- Hidden plate that holds a towel holder's cover to a wall. Datum: centre of its wall face.
- Two wall screws, each through a bush centred 17.5 mm above or below, with a 15 × 4 mm flange and a 10 × 2 mm spigot, which is turned to level the plate.
- The cover's cavity is 31 mm wide, 9.5 deep, and reaches 29.3 up. Above it a slot, 5 to 9 mm off the wall and flat for 9 mm each side of centre, has its roof at 33. The lip behind the slot pulls outward with 220 N, and 500 N in a knock.
- The cover goes on 3.8 mm high, then drops. Its inner boss then stands 36.2 below centre.
- An M4 screw with a 3 mm flat end, 5.5 off the wall, pushes up at 29 below centre with 375 N. Knocks push it outward with 220 N.
- Two spring clips: 3.1 mm pegs, 5.5 long, 18 apart, 12.3 from the centreline; leaves 1.2 thick must flex 0.3 inward.
- Damp; 15,000 a year.

Seats, sockets and hooks in one small hidden piece suit a zinc die casting, tumbled and passivated. It is 58 × 29 × 8.5 mm, with a 3 mm web, thin rims and ribs in place of a solid block.

Two hooks, each 7 mm wide, 4 high and 3.5 thick, stand flush with the front, so a two-part die frees them. Their backs are parallel to the wall, so an outward pull doesn't lift the cover. If one hook takes all 500 N, it sees 500 × 2.5 / 14.3 = 87 MPa. The top 1.5 mm slopes at 20° to lead the lip in, and small ridges on the front take out the slot's play.

Below, a fork 3 mm deep, open to the wall, stands round the screw's end and stops it moving outward. It ends 32 mm below centre, clear of the raised boss.

The seats are 15.8 mm across over a 2.5 mm floor, so the spigots stay off the wall. A third, spare seat sits between them. Side lugs, 30.7 mm wide, stop the cover sideways and hold the clips, with 0.5 to 0.7 mm of room behind each leaf.

The part in CadQuery (millimetres):

```python
"""Support plate. Ribbed plate with three seats. The origin is the middle of its wall face"""

import cadquery as cq
from math import radians, tan

LEG_W = 40
SIDE_DRAFT = 1.5
CORE_DRAFT = 2
FLOOR_R, CORNER_R = 0.4, 0.8
M4 = 4
BUSH_D = 15
SPIGOT_D = 10
FIX_PITCH = 35
PLATE_W, PLATE_H, PLATE_T, PLATE_R = 29, 58, 8.5, 3
PLATE_WALL, PLATE_END, PLATE_WEB, SEAT_WALL = 2, 2.5, 3, 2.7
SEAT_D, SEAT_FLOOR, PLAY = BUSH_D + 2 * FLOOR_R, 2.5, 0.2
PLATE_CORE_D, PLATE_CORE_X = 2.4, 7.2
LUG_H, LUG_R, LUG_PLAY = 24, 0.3, 0.15
HOOK_W, HOOK_H, HOOK_T, HOOK_PITCH, HOOK_LEAD, HOOK_LEAD_ANGLE = 7, 4, 3.5, 11, 1.5, 20
RIDGES, RIDGE_W, RIDGE_PITCH, RIDGE_ANGLE, RIDGE_BITE = 3, 0.8, 2.5, 15, 0.05
HOOK_GAP = 0.3  # between the plate's top and the lip above it
CLIP_X = 12.3
CLIP_SPAN = 18
CLIP_T = 1.2
CLIP_W = PLATE_T - PLATE_WEB
CLIP_ROOM = 0.7
PEG_D = 3
PEG_WRAP = 1
PEG_DRAFT = 0.6
LOCK_Y = -5.5
KEEPER_W, KEEPER_H, KEEPER_T, KEEPER_PROUD = 12, 3, 5, 0.5  # fork under the plate, round the screw's tip
SIDE_WALL = 4.5
RIB_T = 3
UNDERCUT_W = 4
POCKET_W = LEG_W - 2 * SIDE_WALL
LIP_T = PLATE_T - HOOK_T  # of the lip between the hooks and the wall


def off_wall(distance):
    """The workplane parallel to the wall, so far into the room, and facing the room."""
    return cq.Workplane("XZ", origin=(0, -distance, 0))


def hook():
    """Stands on the plate's top edge, flush with its front"""
    edge = cq.Workplane("YZ", origin=(0, -PLATE_T, PLATE_H / 2))
    lead, slope = HOOK_LEAD * tan(radians(HOOK_LEAD_ANGLE)), tan(radians(RIDGE_ANGLE))
    crest = UNDERCUT_W - HOOK_T + RIDGE_BITE + HOOK_GAP * slope
    tooth = (
        edge.polyline([(0, -PLATE_END), (HOOK_T, -PLATE_END), (HOOK_T, HOOK_H - HOOK_LEAD),
                       (HOOK_T - lead, HOOK_H), (0, HOOK_H)])
        .close()
        .extrude(HOOK_W / 2, both=True)
    )
    ridge = (
        edge.polyline([(0, -PLATE_END), (0, crest / slope), (-crest, 0)])
        .close()
        .extrude(RIDGE_W / 2, both=True)
    )
    for n in range(RIDGES):
        tooth = tooth.union(ridge.translate(((n - (RIDGES - 1) / 2) * RIDGE_PITCH, 0, 0)))
    return tooth


def keeper():
    """Fork under the plate, open to the wall. The locking screw's flat end bears on its roof"""
    block = off_wall(PLATE_T).center(0, (PLATE_END - KEEPER_H - PLATE_H) / 2)
    fork = block.rect(KEEPER_W, KEEPER_H + PLATE_END).extrude(-KEEPER_T, taper=SIDE_DRAFT)
    fork = fork.union(block.rect(KEEPER_W, KEEPER_H + PLATE_END).extrude(KEEPER_PROUD))
    slot_w = M4 + 2 * PLAY
    slot = (
        cq.Workplane("XY", origin=(0, 0, -PLATE_H / 2))
        .slot2D(2 * abs(LOCK_Y) + slot_w, slot_w, 90)
        .extrude(-KEEPER_H)
    )
    roof = cq.selectors.BoxSelector(
        (-slot_w, -PLATE_T, -PLATE_H / 2 - 0.1),
        (slot_w, KEEPER_T - PLATE_T - PLAY, -PLATE_H / 2 + 0.1),
    )
    return fork.cut(slot).edges(roof).fillet(FLOOR_R)


def clip_bays():
    """The room that is cored out of each lug"""
    inner, outer = CLIP_X - CLIP_ROOM - CLIP_T / 2, POCKET_W / 2 + CLIP_ROOM
    middle = (inner + outer) / 2
    return (
        off_wall(PLATE_T)
        .pushPoints([(-middle, 0), (middle, 0)])
        .rect(outer - inner, CLIP_SPAN - 2 * PEG_WRAP)
        .extrude(-(CLIP_W + FLOOR_R), taper=CORE_DRAFT)
        .faces(">Y").edges().fillet(FLOOR_R)
    )


seats = [(0, -FIX_PITCH / 2), (0, 0), (0, FIX_PITCH / 2)]

# Outline with two lugs, which carry the clips and stop the body sideways
outline = (
    cq.Sketch()
    .rect(PLATE_W, PLATE_H)
    .vertices().fillet(PLATE_R)
    .reset()
    .rect(POCKET_W - 2 * LUG_PLAY, LUG_H)
    .clean()
    .reset()
    .vertices(cq.selectors.BoxSelector((-PLATE_W, -LUG_H / 2 - 0.1, -1), (PLATE_W, LUG_H / 2 + 0.1, 1)))
    .fillet(LUG_R)
    .reset()
)
plate = off_wall(PLATE_T).placeSketch(outline).extrude(-PLATE_T, taper=SIDE_DRAFT)

# Two hooks above and the keeper below
for x in (-HOOK_PITCH / 2, HOOK_PITCH / 2):
    plate = plate.union(hook().translate((x, 0, 0)))
roots = cq.selectors.BoxSelector(
    (-PLATE_W / 2, -LIP_T - PLAY, PLATE_H / 2 - 0.5),
    (PLATE_W / 2, -LIP_T + PLAY, PLATE_H / 2 + 0.5),
)
plate = plate.edges(roots).fillet(FLOOR_R)
plate = plate.union(keeper())

# Pockets between the rim and the seats, each of which is tied to the rim by ribs
pockets = (
    cq.Sketch()
    .rect(PLATE_W - 2 * PLATE_WALL, PLATE_H - 2 * PLATE_END)
    .rect(SEAT_D, PLATE_H, mode="s")
    .rect(PLATE_W, LUG_H, mode="s")
    .push(seats)
    .rect(PLATE_W, RIB_T, mode="s")
    .circle(SEAT_D / 2 + SEAT_WALL, mode="s")
    .reset()
    .vertices().fillet(CORNER_R)
    .reset()
    .rarray(2 * PLATE_CORE_X, FIX_PITCH / 2, 2, 2)
    .circle(PLATE_CORE_D / 2)
    .reset()
)
plate = plate.cut(
    off_wall(PLATE_T)
    .placeSketch(pockets)
    .extrude(-(PLATE_T - PLATE_WEB), taper=CORE_DRAFT)
    .faces(">Y").edges().fillet(FLOOR_R)
)

# Bays in which the clips' leaves bend, and sockets for their pegs
plate = plate.cut(clip_bays())
plate = plate.cut(
    off_wall(PLATE_T)
    .rarray(2 * CLIP_X, CLIP_SPAN, 2, 2)
    .circle(PEG_D / 2)
    .extrude(-CLIP_W, taper=PEG_DRAFT)
)

# Seats for the bushes' flanges, and bores for their spigots
plate = plate.cut(
    off_wall(SEAT_FLOOR)
    .pushPoints(seats)
    .circle(SEAT_D / 2)
    .extrude(PLATE_T - SEAT_FLOOR, taper=-CORE_DRAFT)
    .faces(">Y").edges().fillet(FLOOR_R)
)
plate = plate.cut(
    off_wall(0)
    .pushPoints(seats)
    .circle(SPIGOT_D / 2 + PLAY / 2)
    .extrude(SEAT_FLOOR, taper=-CORE_DRAFT)
)

result = plate
```
